Design an all-moving tailplane that turns 20° each way on a 3 mm steel pin, 44 long. The origin is the pin's middle; x aft, y starboard, z up.

The pin turns in a boss on the fin, 9 mm across and 11.5 wide over its bush flanges. The fin itself, up to 8.1 thick, passes through the tailplane from x -6 to 59. A 1.2 mm wire pushrod comes up from below to an eye at x -12.5, y 6, z -6.7, entering sideways from port, with the rod's axis at y 3.75; a stalled servo pushes it with 42 N. In flight the surface carries 3.3 N. Stowed in its container, the aircraft leaves 61 each side. A wing tip sweeps past as far aft as x -20, and the propeller's blades begin at x 61. Weight here, far behind the balance point, is costly. It flies in rain. 60 a year.

The fin cuts the surface almost in two, so the halves are joined ahead of the boss, by a solid bridge 9 mm deep in chord. One half's 1.65 N at 29 mm stresses it by under 2 MPa. The steel pin, bonded in a 3.3 bore, ties the halves as well.

With the trailing edge 20° up, the slit's tail comes beside a thicker part of the fin. With a margin of 0.6 a side it would clear the fin there by 0.2, less than the 0.35 that the surface can float along its pin, and could rub. Play of 0.04 in the bushes, over their 11.5, also lets the tail swing 0.2 to each side, 59 behind the pin. So the margin is 1.2 a side: the slit clears the fin by 0.8, and float and play leave 0.2 of that for the printing.

Span is 116 and chord 76, from x -17 to 59, which leaves 3 mm to the wing tip. The pin lies at 22% of the chord, close to where the air load acts at small angles, so the servo has little to hold in steady flight.

For weight the surface is hollow, with 0.8 mm skins and one web. That calls for powder printing in PA12. Both cells open into the slit for the fin, which lets the loose powder out.

The horn is a 3 mm blade that the pushrod pulls and pushes. At 1.5 mm, 42 N over the 4.1 mm² beside the eye would be only 10 MPa. But the rod's axis would lie 2.25 beside the blade's middle, and as far as the eye holds the wire square, that bends the blade too: by up to 95 N mm, or 92 MPa, where printed PA12 bears about 45. A stalled servo could break it. So the blade has its extra 1.5 on the side away from the rod. Its middle lies 3 from the rod's axis: 126 N mm bends it with 31 MPa, and the pull adds 5, so that it bears 36 MPa at most. The pushrod's designer is asked for a bent end 1.5 longer, to reach through the blade and take its keeper. The eye is reamed to 1.27.

The part in build123d (millimetres):

```python
"""Tailplane, drawn in the aircraft's coordinates: the pin's middle lies at x 845, y 0, z 40."""

from build123d import *

HORN_Y = (5.25, 8.25)
LINK_HOLE = 1.25
PLANE_X, PLANE_HALF, PLANE_Z, PLANE_T, PITCH_X = (828, 904), 58, 40, 7.4, 845
FIN_X = (839, 904)
FIN_T = 7.8
PIN_BORE = 3.3
PITCH_PIN_L = 44
TAIL_BUSH = (4.5, 5, 7.5, 0.75)
BOSS_HALF, NOTCH_X, END_FLOAT, SLIT, TAIL_SKIN = 5, (837, 853), 0.35, 1.2, 0.8
TAIL_LINK_Y = 6
ELEVATOR_PIN = (832.5, 33.3)
DOWN = (Align.CENTER, Align.CENTER, Align.MAX)
CUT = Mode.SUBTRACT


def spot(point, way=(0, 0, 1), x=None):
    """A place whose z points along way."""
    return Location(Plane(point, x_dir=x, z_dir=way))


def sunk(places, depth):
    return [place * Pos(0, 0, -depth) for place in places]


def boss(places, d, depth, mode=Mode.ADD):
    with Locations(*places):
        Cylinder(d / 2, depth, align=DOWN, mode=mode)


def bore(places, d, depth, above=0.0):
    boss(sunk(places, -above), d, depth + above, CUT)


def foil(xs, thick, less=0.0, part=(0, 1)):
    """A symmetric tail section with a blunt trailing edge, or a stretch of it made thinner by less a side."""
    def half(t):
        return thick * (1.4845 * t**0.5 - 0.63 * t - 1.758 * t**2 + 1.4215 * t**3 - 0.518 * t**4) + 0.45 * t - less
    steps = [part[0] + (part[1] - part[0]) * (k / 12) ** 2 for k in range(13)]
    top = [(xs[0] + (xs[1] - xs[0]) * t, half(t)) for t in steps]
    under = [(x, -y) for x, y in top]
    with BuildSketch() as section:
        with BuildLine():
            if abs(top[0][1]) < 1e-6:
                Spline(*under[:0:-1], *top)
            else:
                Spline(*top)
                Spline(*under)
                Line(top[0], under[0])
            Line(top[-1], under[-1])
        make_face()
    return section.sketch


x, z = ELEVATOR_PIN
with BuildPart() as plane:
    with BuildSketch(Plane.XZ):
        with Locations((0, PLANE_Z)):
            add(foil(PLANE_X, PLANE_T))
    extrude(amount=PLANE_HALF, both=True)
    with BuildSketch(Plane.XZ):  # two cells, open to the slit
        with Locations((0, PLANE_Z)):
            for part in ((0.025, 0.44), (0.452, 0.84)):
                add(foil(PLANE_X, PLANE_T, TAIL_SKIN, part))
    extrude(amount=PLANE_HALF - 1, both=True, mode=CUT)
    with BuildSketch(Plane.XZ):  # lands of the pin
        with Locations((0, PLANE_Z)):
            add(foil(PLANE_X, PLANE_T, TAIL_SKIN / 2, (0.19, 0.26)))
    extrude(amount=PITCH_PIN_L / 2, both=True)
    with BuildSketch(Plane.XZ):  # solid bridge between the halves; double skins take the horn's load back to the pin
        with Locations((0, PLANE_Z)):
            add(foil(PLANE_X, PLANE_T, TAIL_SKIN / 2, (0.02, 0.21)))
            add(foil(PLANE_X, PLANE_T, 2 * TAIL_SKIN, (0.13, 0.18)), mode=CUT)
    extrude(amount=TAIL_LINK_Y + 5, both=True)
    with BuildSketch(Plane.XY.offset(PLANE_Z)):  # slit for the stub fin; its tail clears the fin at full throw, float and play included
        add(foil((FIN_X[0], FIN_X[1] + 0.5), FIN_T + 0.4, -SLIT, (0.1, 1)))
        with Locations((sum(NOTCH_X) / 2, 0)):
            RectangleRounded(NOTCH_X[1] - NOTCH_X[0], 2 * (BOSS_HALF + TAIL_BUSH[3] + END_FLOAT), 1.5)
    extrude(amount=PLANE_T, both=True, mode=CUT)
    with BuildSketch(Plane.XZ.offset(-sum(HORN_Y) / 2)):  # horn, thickened away from the rod; the wing's tip swings past ahead of it
        Polygon((x - 2, z), (x + 1.9, z - 0.6), (x + 4.5, PLANE_Z), (x - 2, PLANE_Z), align=None)
        with Locations((x, z)):
            Circle(2)
            Circle(LINK_HOLE / 2, mode=CUT)
    extrude(amount=(HORN_Y[1] - HORN_Y[0]) / 2, both=True)
    bore([spot((PITCH_X, -PLANE_HALF, PLANE_Z), (0, -1, 0))], PIN_BORE, PLANE_HALF + PITCH_PIN_L / 2 + 1)
    bore([spot((PITCH_X, PLANE_HALF, PLANE_Z), (0, 1, 0))], PIN_BORE, 2)

result = plane.part
```
